Six lines, 12.7 mm thick as a bundle, run up the axis of a turning robot mast. Just below the mast's drive they must be held still, so that their twist stays above that point.

Datum: the turning axis, and the underside of a fixed motor plate (z = 0, up positive).

- The plate has two M3 threads at (0, -28) and (0, -36).
- A turning sleeve round the lines is up to 38.5 mm across and reaches down to z = -31.
- The bundle is gripped by a bought P-clip: 10 wide, 12 inside, band 1.2 thick, with an M4 screw 14 mm from the bundle's axis.
- Load: the twist and tug of soft cables, a few newtons.
- 200 a year.

The holding point lies under the turning sleeve, but the threads lie beside it. So the part goes down outside the sleeve and then reaches in beneath it. One piece of 2 mm stainless sheet does this with a single bend: a foot under the plate, an upright, and an arm cut in the upright's own plane.

Foot and upright are 16 mm wide, from y = -40 to -24. That puts each M3 hole's centre 4 mm from an edge and keeps the upright about 6 mm outside the sleeve. The arm begins at z = -32.5, 1.5 mm below the sleeve, and is 14 mm high, 2 mm more than the clip on each side.

The arm's face stands 7.2 mm from the axis: half the clip's 12 mm plus its band. The bundle therefore hangs in the middle. The M4 thread is cut straight into the sheet, nearly three turns, enough for a few newtons.

The model, in CadQuery:

```python
"""Cable anchor. Holds the lines to the fixed motor plate, on the turning axis just below the sleeve."""

import cadquery as cq

CLEAR = {3: 3.4, 4: 4.5, 5: 5.5, 6: 6.6}
BUNDLE_CLIP = 12
HANGER_Y, HANGER_FOOT, HANGER_SCREWS, ANCHOR_H = (-40, -24), 17, [(0, -36), (0, -28)], 46.5
P_CLIP_W = 10
P_CLIP_T = 1.2
P_CLIP_SCREW = 8
GUIDE_SHEET = 2

HANGER_X = BUNDLE_CLIP / 2 + P_CLIP_T


def p_clip_seat(height):
    """On a hanger of this height; the bundle lies on the drive's axis."""
    return cq.Workplane(
        cq.Plane(origin=(HANGER_X, 0, P_CLIP_W / 2 + 2 - height), xDir=(0, -1, 0), normal=(-1, 0, 0))
    )


def clip_hanger(height):
    """Hangs from a motor's plate, whose underside is z = 0, and carries a P-clip."""
    (start, end), t = HANGER_Y, GUIDE_SHEET
    sheet = (
        cq.Workplane("XZ", origin=(0, start, 0))
        .moveTo(HANGER_X + t, -height)
        .vLine(height - 2 * t)
        .tangentArcPoint((-2 * t, 2 * t))
        .hLine(-(HANGER_FOOT - 2 * t))
        .vLine(-t)
        .hLine(HANGER_FOOT - 2 * t)
        .tangentArcPoint((t, -t))
        .vLineTo(-height)
        .close()
        .extrude(start - end)
    )
    arm = cq.Workplane("XY", origin=(HANGER_X, end, -height)).box(t, 3 - end, P_CLIP_W + 4, centered=False)
    screws = cq.Workplane("XY").pushPoints(HANGER_SCREWS).circle(CLEAR[3] / 2).extrude(-t)
    # M4, tapped through
    thread = p_clip_seat(height).pushPoints([(BUNDLE_CLIP / 2 + P_CLIP_SCREW, 0)]).circle(4 / 2).extrude(-t)
    return sheet.union(arm).cut(screws).cut(thread)


result = clip_hanger(ANCHOR_H)
```
